This part covers the sprung contacts in a 230 V tap-off box and keeps fingers off them with the lid open. One per box, 4,000 a year. x runs along the box, z up from the floor's underside.

It lies on a base plate, 86 x 176 mm, centred at x = 21 with its top at z = 3.5. Two 3 mm studs come up at x = -16 and 57, y = 0, and M4 screws at (0, ±79), (56, -54) and (56, 46). Contacts 20 mm long and 8.6 wide stand at x = 3 and 32, with bodies up to z = 26; sprung leaves rise from them to about z = 51. Provide for four live rows at y = ±11.5 and ±34.5, and one earth contact at (3, 57.5). Welded lead tabs leave toward +x at z = 12.

From above, copper links 2 x 41 mm enter the live rows at x = 17.5, and pull upward on leaving. They hang from the lid, so that opening it cuts off the contacts at x = 32 and their tabs; those at x = 3 stay live. Shafts with hubs of 6 mm radius run at y = ±72, from x = 9 on. The clamps on them, at x = 25 to 39, swing inward by 9° and need a stop there, at y = ±41 and z = 59. Two 7 mm coil springs stand at (32, ±61), 14 N each.

Live contacts and fault heat call for flame-retardant glass-filled PBT, moulded with 2 mm walls and a straight pull.

The cap is a 2.5 mm flange with four tall cells and one low one. Each live cell is 49.8 mm long up to z = 26.1, then steps in to 45 mm. That step sits just over the contacts' bodies and holds them down when a link is withdrawn. The earth cell simply has a roof at that height.

Above the step the cell becomes a chimney up to z = 59, about 8 mm beyond the leaves. Its mouth narrows from 7 mm to 4.7 mm: a funnel for the 2 mm link and far too narrow for a finger. The top edges of the two outer chimneys also stop the clamps. Small side pockets let the lead tabs out.

The flange's corners are cut away beyond y = ±65.1 so that the hubs can turn. Spigots 4.4 mm in diameter centre the springs. Holes of 3.2 mm take the base's studs, which are heat-staked over, and 4.5 mm holes take the screws.

The part in CadQuery (millimetres):

```python
"""Carrier cap."""

import cadquery as cq

DRAFT = 0.6
SIDES = (-1, 1)
SHEET = 1
PITCH = 23
POLES = [(n - 1.5) * PITCH for n in range(5)]  # L1, L2, L3, N, PE
LIVE, PE_Y = POLES[:4], POLES[4]
WALL = 2
JAW_X = 3
STAKE_D = 3
BASE_Z, CAP_Z, CAP_TOP, CARRIER_X, CARRIER_L, CARRIER_W = 3.5, 6, 59, 21, 86, 176
CARRIER_HOLES = [(0, 79 * s) for s in SIDES] + [(56, -54), (56, 46)]  # the rear screws stand clear of the live tabs
CARRIER_STAKES, CELL_W = [(-16, 0), (57, 0)], 10.2
LOAD_X = 32
LEAF_W = 12
LEAF_Y = 3.8
JAW_L = 20
JAW_TOP = 26
TAB_Z = 12
TAB_L = 10
KNIFE_T = 2
KNIFE_X = (JAW_X + LOAD_X) / 2
KNIFE_L = LOAD_X - JAW_X + LEAF_W
CLAMP_X = 32
CLAMP_Y = 72
HUB_R = 6
SHAFT_X = CLAMP_X - 23
CLAMP_SPRING_Y = 61


def pad(length, width, z0, z1, at=((0, 0),), r=0, taper=DRAFT):
    """A moulded block or pocket that narrows from z0 to z1; round if it has no width."""
    foot = cq.Workplane("XY", origin=(0, 0, z0)).pushPoints(at)
    if not width:
        foot = foot.circle(length / 2)
    elif r:
        foot = foot.placeSketch(cq.Sketch().rect(length, width).vertices().fillet(r))
    else:
        foot = foot.rect(length, width)
    return foot.extrude(z1 - z0, taper=taper)


def shaft_room():
    """The carrier's corners give way to the clamps' shafts."""
    length, width = 2 * (CARRIER_L - SHAFT_X + 1.5), CARRIER_W - 2 * (CLAMP_Y - HUB_R - 0.9)
    return pad(length, width, SHEET, TAB_Z, [(CARRIER_L, CARRIER_W / 2 * s) for s in SIDES], taper=0)


def cap_rooms(wall=0):
    """The cap's hollows, or their outsides. A step holds each contact down, and a chimney keeps fingers off it."""
    live = [(KNIFE_X, y) for y in LIVE]
    tabs = [(x + (JAW_L + TAB_L) / 2, y - LEAF_Y) for x, y in zip([LOAD_X] * 4 + [JAW_X], POLES)]
    width = CELL_W + 2 * wall
    rooms = (
        pad(LOAD_X - JAW_X + JAW_L + 0.8 + 2 * wall, width, BASE_Z, JAW_TOP + 0.1 + wall, live, r=wall)
        .union(pad(KNIFE_L + 4 + 2 * wall, width, BASE_Z, CAP_TOP - WALL + wall, live, r=wall))
        .union(pad(JAW_L + 0.8 + 2 * wall, width, BASE_Z, JAW_TOP + 0.1 + wall, [(JAW_X, PE_Y)], r=wall))
    )
    if not wall:
        rooms = rooms.union(pad(TAB_L + 2, 2, BASE_Z, TAB_Z + 4, tabs))
    return rooms


# the inside corners between the plate and the rooms, clear of the plate's rim
room_feet = cq.selectors.BoxSelector(
    (CARRIER_X - CARRIER_L / 2 + 1, -CARRIER_W / 2 + 1, CAP_Z - 0.01),
    (CARRIER_X + CARRIER_L / 2 - 1, CARRIER_W / 2 - 1, CAP_Z + 0.01),
    boundingbox=True,
)

result = (
    pad(CARRIER_L, CARRIER_W, BASE_Z, CAP_Z, [(CARRIER_X, 0)], r=3)
    .union(cap_rooms(WALL))
    .edges(room_feet)
    .fillet(0.8)
    .cut(cap_rooms())
    .cut(pad(KNIFE_L + 5, KNIFE_T + 5, CAP_TOP, CAP_TOP - WALL, [(KNIFE_X, y) for y in LIVE], taper=30))  # funnels
    .cut(shaft_room())
    .union(pad(4.4, 0, CAP_Z, CAP_Z + 4, [(CLAMP_X, CLAMP_SPRING_Y * s) for s in SIDES]))  # spring spigots
    .cut(pad(STAKE_D + 0.2, 0, BASE_Z, CAP_Z, CARRIER_STAKES, taper=0))
    .cut(pad(4.5, 0, BASE_Z, CAP_Z, CARRIER_HOLES, taper=0))
)
```
